At the top of a serving robot's upright, one piece must hold the shoulder bar, from which both arms and the tray hang. Take the middle of its base as the datum.

The base sits on a steel plate with two M8 threads, 60 mm apart fore and aft. The neck's flange, 48 mm across and 78 fore and aft, has 9 mm holes at the same spacing and sits 60 mm above the base. The bar is a steel tube, 30 mm outside (±0.08) with a 3 mm wall, running crosswise with its axis 28 mm up. It is pushed in from the left once the body is on, and may be drilled to suit.

The bar must not turn under 79 N m, nor rattle: play shows at the tray, 398 mm ahead. Room: 110 mm across, 90 fore and aft. 100 pieces a year.

A clamp alone could slip under 79 N m, so I want a positive lock. A solid block of 6061 aluminium, 96 x 80 x 60 mm, sawn and milled, holds everything in true position.

The bar slides into a 30.15 mm bore with a small lead-in at its left end. Two 9 mm holes let long M8 bolts clamp neck, block and upright together; 10 mm of metal stays between them and the bore.

An 8 mm fitted screw goes down through the bar, 36 mm to the right of the middle, in a reamed hole with an M6 thread below. It sees 79/0.027 = 2,900 N a side. Its shank bears on only 2.5 mm of block under the bar, so the pressure there may reach about 150 MPa; that is the tightest spot. An M8 set screw 36 mm to the left takes out the bar's play. Both screws stay clear of the neck's flange, which is what makes the block 96 mm long.

The model, in CadQuery:

```python
"""Yoke. One fitted screw keeps the shoulder bar from turning, and a set screw takes out its play."""

import cadquery as cq

SHOULDER_Z = 813
SOCKET_D = 30.15
FIT_D = 8
FIT_REAMED = 51
FIT_DRILL = 7.8
FIT_DRILLED = 51.5
YOKE, YOKE_Z, YOKE_BOLTS, YOKE_PIN, YOKE_CLAMP = (96, 80, 60), 785, 60, -36, 36
CLEAR = {3: 3.4, 4: 4.5, 5: 5.5, 6: 6.6, 8: 9}


def corners(w, h, at=(0, 0)):
    """The corners of a hole pattern; two of them if one side is 0."""
    return sorted({(at[0] + a * w / 2, at[1] + b * h / 2) for a in (-1, 1) for b in (-1, 1)})


bore, r, half = SHOULDER_Z - YOKE_Z, SOCKET_D / 2, YOKE[0] / 2
seat = cq.Workplane("YZ", origin=(-half, 0, bore)).circle(r).extrude(YOKE[0])
yoke = (
    cq.Workplane("XY")
    .box(*YOKE, centered=(True, True, False))
    .cut(seat)
    .faces(">X")
    .edges("%CIRCLE")
    .chamfer(0.8)
)
yoke = (
    yoke.faces(">Z")
    .workplane(origin=(0, 0, YOKE[2]))
    .pushPoints(corners(0, YOKE_BOLTS))
    .hole(CLEAR[8])
)
for d, depth in ((FIT_D, FIT_REAMED), (FIT_DRILL, FIT_DRILLED), (6, YOKE[2])):  # reamed for the shank, and M6 beyond
    yoke = yoke.faces(">Z").workplane(origin=(YOKE_PIN, 0, YOKE[2])).hole(d, depth)
clamp = cq.Workplane("XY", origin=(YOKE_CLAMP, 0, bore)).circle(4).extrude(YOKE[2])  # M8

result = yoke.cut(clamp)
```
